A strapped-down battery must neither slide on a drone's flat deck nor rest on the deck's screw heads. This part lies between them. Datum: deck centre, +y to the tail.

- The deck is 35 mm wide; notches in its ends reach in to y -60.5 and y 76.5.
- Screw heads, 5.7 mm across and 1.65 mm high, stand at (±13.5, ±30), (±13, -66.5) and (±11.5, 82.5).
- Four six-sided deck openings, 19.5 mm wide, must stay open: three are 20.2 mm long over their rounded points, at y -44, -14.5 and 15, and one is 28.2 mm long at y 51.
- The battery presses with up to 65 N.
- Used outdoors, in wet grass.
- 2,000 are needed a year.

Grip and weather resistance point to EPDM rubber. I take self-adhesive strip, 2 mm thick, so the battery lies 0.35 mm above the screw heads. The load hardly changes that: 65 N on about 3,300 mm² is 0.02 MPa.

The pad is 37 mm wide and runs from y -59 to 75, which stops it 1.5 mm short of both deck notches and clear of the end screws. The four centre screws fall within its length, so each gets a notch from the side, wider at its mouth, with at least 0.5 mm round the head.

Its four openings repeat those of the deck. Everything is one flat contour with rounded corners, so a steel-rule die cuts outline and openings in a single stroke.

The part in build123d (millimetres):

```python
"""Battery pad."""

from build123d import *

PAD_T = 2
CENTRE_POST = (13.5, 30)
OPENING_W, OPENING_POINT, OPENING_R = 19.5, 5.5, 6  # six-sided, with a rounded point at each end
OPENINGS = [(-44, 22), (-14.5, 22), (15, 22), (51, 30)]  # y of the middle, length over the points before they are rounded
PAD_HALF = 18.5
PAD_FROM, PAD_TO, PAD_R = -59, 75, 2
PAD_NOTCH_X, PAD_NOTCH_MOUTH, PAD_NOTCH_FLOOR, PAD_NOTCH_R = 10, 12.5, 4, 2


def rounded(corners):
    """A face from corners (x, y, radius)."""
    with BuildSketch() as face:
        with BuildLine():
            FilletPolyline([c[:2] for c in corners], radius=[c[2] for c in corners], close=True)
        make_face()
    return face.sketch


def opening_corners(y, length):
    """A six-sided opening of the deck and the pad."""
    w, end = OPENING_W / 2, length / 2
    half = [(w, OPENING_POINT - end), (w, end - OPENING_POINT), (0, end)]
    return [(side * a, y + side * b, OPENING_R) for side in (1, -1) for a, b in half]


def pad_corners():
    """The battery pad, notched round the four centre screws."""
    side = [(PAD_HALF, PAD_FROM, PAD_R)]
    for y in (-CENTRE_POST[1], CENTRE_POST[1]):
        side += [(PAD_HALF, y - PAD_NOTCH_MOUTH / 2, PAD_R), (PAD_NOTCH_X, y - PAD_NOTCH_FLOOR / 2, PAD_NOTCH_R),
                 (PAD_NOTCH_X, y + PAD_NOTCH_FLOOR / 2, PAD_NOTCH_R), (PAD_HALF, y + PAD_NOTCH_MOUTH / 2, PAD_R)]
    side += [(PAD_HALF, PAD_TO, PAD_R)]
    return side + [(-x, y, r) for x, y, r in reversed(side)]


with BuildPart() as pad:
    with BuildSketch():
        add(rounded(pad_corners()))
        for opening in OPENINGS:
            add(rounded(opening_corners(*opening)), mode=Mode.SUBTRACT)
    extrude(amount=PAD_T)

result = pad.part
```
